An operator's desk stands beside a measuring machine. Its back joins the two sides and keeps them square when the desk is pushed sideways.

- The sides are 634 mm apart and 550 mm deep. The back ends flush with their rear edges.
- It reaches from 104 mm above the floor to the underside of the top at 1,014 mm.
- The shelves in front of it end 18 mm short of the sides' rear edges.
- Each side holds two 8 mm beech dowels, 224 and 817 mm above the floor and 9 mm in from the rear edge. They stand 20 mm out of the side.
- It carries no shelf load. A stick-on clamp for the monitor's cables sits on its rear face.
- Dry room.
- 25 a year.

A thin sheet pinned on behind would close the desk, but it could not take the dowels. A full 18 mm board can: an 8 mm hole in the middle of its edge leaves 5 mm of MDF on each side.

The board is a plain rectangle, 634 by 910 mm, routed to size. At 910 mm tall it braces nearly the whole height of the sides, which is what stops them leaning.

Two holes in each upright edge sit 120 and 713 mm above the lower edge, to meet the dowels. They are 8.1 mm wide for an easy push fit with glue, and 21 mm deep, so the dowel's 20 mm leaves 1 mm for glue at the bottom and the joint closes fully.

The model, in build123d:

```python
"""Desk back, lying flat on its rear face (z = 0): y runs up the desk from the board's lower edge, which is 104 mm above the floor."""

from types import SimpleNamespace as Sizes
from build123d import *

DRILL_POINT = 0.3  # of the drill's diameter
DESK = Sizes(left=827, front=150, width=670, depth=550, height=1039, board=18, top=25, overhang=6, glide=6, shelf=877, bottom=104, plinth_back=12)
DOWEL = Sizes(d=8, length=30, face=11, edge=21, inset=60)


def outline(points, plane=Plane.XY):
    """A closed sketch through (u, v), (u, v, chamfer) or (u, v, 0, radius)."""
    corners, rounds = [], []
    for before, here, after in zip([points[-1], *points[:-1]], points, [*points[1:], points[0]]):
        at = Vector(here[:2])
        if len(here) == 3 and here[2]:
            corners += [at + (Vector(other[:2]) - at).normalized() * here[2] for other in (before, after)]
        else:
            corners.append(at)
            rounds += [(at, here[3])] if len(here) == 4 else []
    if sum(a.cross(b).Z for a, b in zip(corners, corners[1:] + corners[:1])) < 0:
        corners.reverse()
    with BuildSketch(plane) as sketch:
        Polygon(*[(c.X, c.Y) for c in corners], align=None)
        for at, radius in rounds:
            fillet(sketch.vertices().sort_by_distance(at)[0], radius)
    return sketch.sketch


def half_section(*points):
    """Half a section about z, as (radius, z)."""
    return outline(points, Plane.XZ)


def oblong(u0, u1, v0, v1, radius=0, plane=Plane.XY):
    with BuildSketch(plane) as sketch:
        with Locations(((u0 + u1) / 2, (v0 + v1) / 2)):
            if radius:
                RectangleRounded(abs(u1 - u0), abs(v1 - v0), radius)
            else:
                Rectangle(abs(u1 - u0), abs(v1 - v0))
    return sketch.sketch


RIGHT = Rot(0, 90, 0)
LEFT = Rot(0, -90, 0)


def hole(body, mouths, wall, **callout):
    """Cuts a hole whose wall is (radius, z) at each mouth, and enters it in the piece's hole table."""
    if not hasattr(body, "holes"):
        body.holes, body.blank = [], body.part
    body.holes += [Sizes(at=mouth.position, along=-mouth.z_axis.direction, **callout) for mouth in mouths]
    with BuildPart(mode=Mode.PRIVATE) as cutter:
        revolve(half_section((0, 0), *wall), Axis.Z)
    with Locations(*mouths):
        add(cutter.part, mode=Mode.SUBTRACT)


def hole_end(d, depth, blind):
    return [(d / 2, -depth), (0, -depth - blind * DRILL_POINT * d)]


def drill(body, mouths, d, depth, blind=False):
    hole(body, mouths, [(d / 2, 0), *hole_end(d, depth, blind)], kind="drill", d=d, depth=depth, blind=blind)


def finished(body):
    """The piece, with its hole table and its shape before drilling."""
    piece = body.part
    piece.holes, piece.blank = getattr(body, "holes", []), getattr(body, "blank", None)
    return piece


DESK_INSIDE = DESK.width / 2 - DESK.board
DESK_UNDER = DESK.height - DESK.top
BACK_DOWELS = (DESK.bottom + 2 * DOWEL.inset, DESK.shelf - DOWEL.inset)
width = DESK_UNDER - DESK.bottom
dowels = [z - DESK.bottom for z in BACK_DOWELS]

with BuildPart() as body:
    extrude(oblong(-DESK_INSIDE, DESK_INSIDE, 0, width), DESK.board)
    mouths = [Pos(side * DESK_INSIDE, y, DESK.board / 2) * way for side, way in ((-1, LEFT), (1, RIGHT)) for y in dowels]
    drill(body, mouths, DOWEL.d + 0.1, DOWEL.edge, blind=True)

result = finished(body)
```
